A low instrument mast stands on the cabin roof of a small unmanned boat. Four legs carry its head: two upright posts aft, which are this part, and two sloping stays forward.

- Each post stands on a 48 mm round aluminium pad. The underside of the head's 6 mm aluminium plate is 418 above that pad. Both faces are level.
- An aerial shelf joins the post 183 above the pad and will be bored to suit.
- Head and instruments weigh about 20 kg. Slamming in waves gives 3 g in any direction, shared by the four legs. Both ends are held rigidly.
- Open to spray and sun; water mustn't collect inside.
- 24 posts a year.

Each leg takes 20 x 3 x 9.81 / 4, about 150 N sideways. Held at both ends, it bends with 150 x 418 / 2 = 31 N m.

A 25 x 2.5 round tube has a section modulus of 906 mm3, which gives 35 MPa. That is moderate for 6061-T6 even where welding has softened it. A round tube is equally strong in all directions, as the load asks, and leaves 11.5 mm of pad around it for the weld.

Pad and head plate are parallel, so the post is sawn square at both ends, 418 long. Welding closes both ends. A 4 mm hole, 30 above the foot, lets the hot air out during the last weld and stays below the shelf. Left open, it misses the brief: spray gets in, and water can stand 28 deep below the hole, about 9 ml. So once the welded mast has cooled, and while the tube is still dry inside, the hole is filled with UV-resistant polyurethane sealant.

The model, in build123d:

```python
"""Mast post."""

from build123d import *

CUT = Mode.SUBTRACT
FORE = (1, 0, 0)
VENT = 4  # hole in each tube that is welded shut; filled with sealant once the mast has cooled
PLATE_T = 4
CABIN_T = 3
CROWN_Z = 2187
TUBE_D = 25
TUBE_WALL = 2.5
ROOF_TOP = CROWN_Z + CABIN_T
MAST_Z = 2612


def boss(at, toward, d, length, mode=Mode.ADD):
    with BuildSketch(Plane(at, z_dir=toward)) as face:
        Circle(d / 2)
    extrude(face.sketch, amount=length, mode=mode)


def bore(at, toward, d, depth):
    boss(at, toward, d, depth, CUT)


with BuildPart() as post:
    with BuildSketch():
        Circle(TUBE_D / 2)
        Circle(TUBE_D / 2 - TUBE_WALL, mode=CUT)
    extrude(amount=MAST_Z - ROOF_TOP - PLATE_T)
    bore((0, 0, 30), FORE, VENT, TUBE_D)

result = post.part
```
